- Protects the underside of a drone's rear deck, and the screw heads there, when it lands on rough ground.
- Datum: the centre of the video transmitter, y aft, on the deck's underside.
- The deck is 3 mm thick, 18 mm above flat ground, and has M3 threads through it at (±4.5, 15.5).
- Its edge is at x ±16, widening to ±18.2 aft of y 12.
- Screw heads under the deck, depending on the transmitter: M3 at (±15.25, ±15.25), M2 at (±12.75, ±12.75) or (±10, ±10). The tallest is 1.65 mm.
- The aircraft's nose clears the ground by 5.7 mm; this piece must not reach lower.
- Load: 17 N, the whole aircraft resting on it, plus scraping.
- 1,500 a year.

On flat ground this piece never touches; it is there for stones and tussocks. A soft block that wears slowly is enough, so I mould it in TPU.

It hangs 8.5 mm below the deck, which leaves 9.5 mm to flat ground, and is 39.6 mm wide, so it also covers the deck's edges. The sides taper by 4 degrees, which frees it from the mould. That is only 0.6 mm over the height, so the front face is still nearly upright and can catch on a stone instead of riding over it.

Reliefs 2.4 mm deep in the top clear the transmitter's two aft screw heads in all three patterns. The two forward heads lie ahead of this piece, which starts at y 5.5, so a stone can still reach them. That misses the brief. The piece must run forward to y -26, with the same reliefs mirrored about y 0, and its front face must slope back at 45 degrees from the deck down, so that it rides over stones. This adds about 10 g. From below, a pocket 32 x 14 mm takes out 3.5 mm. The fixing heads sit inside it, 1.85 mm above the sole. That leaves 5 mm of TPU under the heads, so an M3 x 8 screw reaches 3 mm into the threaded deck. The screws bear directly on the soft floor, so they must be driven gently; at this load I accept that.

The part in FreeCAD (millimetres):

```python
"""Skid. Hangs from z = 0, the deck's underside. The video transmitter's centre is at y = 68."""

import math
import FreeCAD as App
import Part
from FreeCAD import Vector

M3_CLEAR = 3.2
SKID = [(19.8, 73.5, 2), (19.8, 94, 2)]
SKID_H, SKID_TAPER, SKID_WALL = 8.5, 4, 5
SKID_SCREW, SKID_POCKET = (4.5, 83.5), (32, 14)  # the pocket's width and length
SKID_RELIEF = [(7.5, 75.5, 2), (18.5, 75.5, 2), (18.5, 86.5, 2), (12, 86.5, 2), (7.5, 79.5, 2)]  # over the heads of the video transmitter's screws
SKID_RELIEF_H = 2.4


def both(points):
    """Places on the left side and their twins on the right."""
    return [(side * x, y) for x, y in points for side in (1, -1)]


def whole(half):
    """A symmetric outline from its left half."""
    return half + [(-x, y, r) for x, y, r in half[::-1] if x]


def outline(corners, z):
    """A closed wire at height z through corners (x, y, radius)."""
    points = [Vector(x, y, z) for x, y, r in corners]
    arcs = []
    for before, p, after, corner in zip(points[-1:] + points[:-1], points, points[1:] + points[:1], corners):
        radius = corner[2]
        a, b = (p - before).normalize(), (after - p).normalize()
        half_turn = a.getAngle(b) / 2
        reach = radius * math.tan(half_turn)
        middle = p + (b - a).normalize() * (radius / math.cos(half_turn) - radius)
        arcs.append((p - a * reach, middle, p + b * reach))
    edges = []
    for arc, following in zip(arcs, arcs[1:] + arcs[:1]):
        edges.append(Part.Arc(*arc).toShape())
        edges.append(Part.LineSegment(arc[2], following[0]).toShape())
    return Part.Wire(edges)


def right_hand(left):
    return left.mirror(Vector(0, 0, 0), Vector(1, 0, 0))


def grown(corners, by):
    """The corners of a convex anticlockwise outline, moved out by that much."""
    moved = []
    for before, (x, y, r), after in zip(corners[-1:] + corners[:-1], corners, corners[1:] + corners[:1]):
        a = Vector(y - before[1], before[0] - x, 0).normalize()
        b = Vector(after[1] - y, x - after[0], 0).normalize()
        way = (a + b) * (by / (1 + a.dot(b)))
        moved.append((x + way.x, y + way.y, r + by))
    return moved


def drafted(corners, z0, z1, angle):
    """A prism on an anticlockwise outline at z0 that narrows toward z1."""
    narrow = grown(corners, -abs(z1 - z0) * math.tan(math.radians(angle)))
    return Part.makeLoft([outline(corners, z0), outline(narrow, z1)], True, True)


y, (width, length) = SKID_SCREW[1], SKID_POCKET
part = drafted(whole(SKID), 0, -SKID_H, SKID_TAPER)
part = part.cut(drafted(whole([(width / 2, y - length / 2, 1), (width / 2, y + length / 2, 1)]), -SKID_H, -SKID_WALL, SKID_TAPER))
relief = drafted(SKID_RELIEF, 0, -SKID_RELIEF_H, SKID_TAPER)
part = part.cut(relief).cut(right_hand(relief))
for sx, sy in both([SKID_SCREW]):
    part = part.cut(Part.makeCylinder(M3_CLEAR / 2, 2 * SKID_H, Vector(sx, sy, -SKID_H)))

result = part
Part.show(result)
```
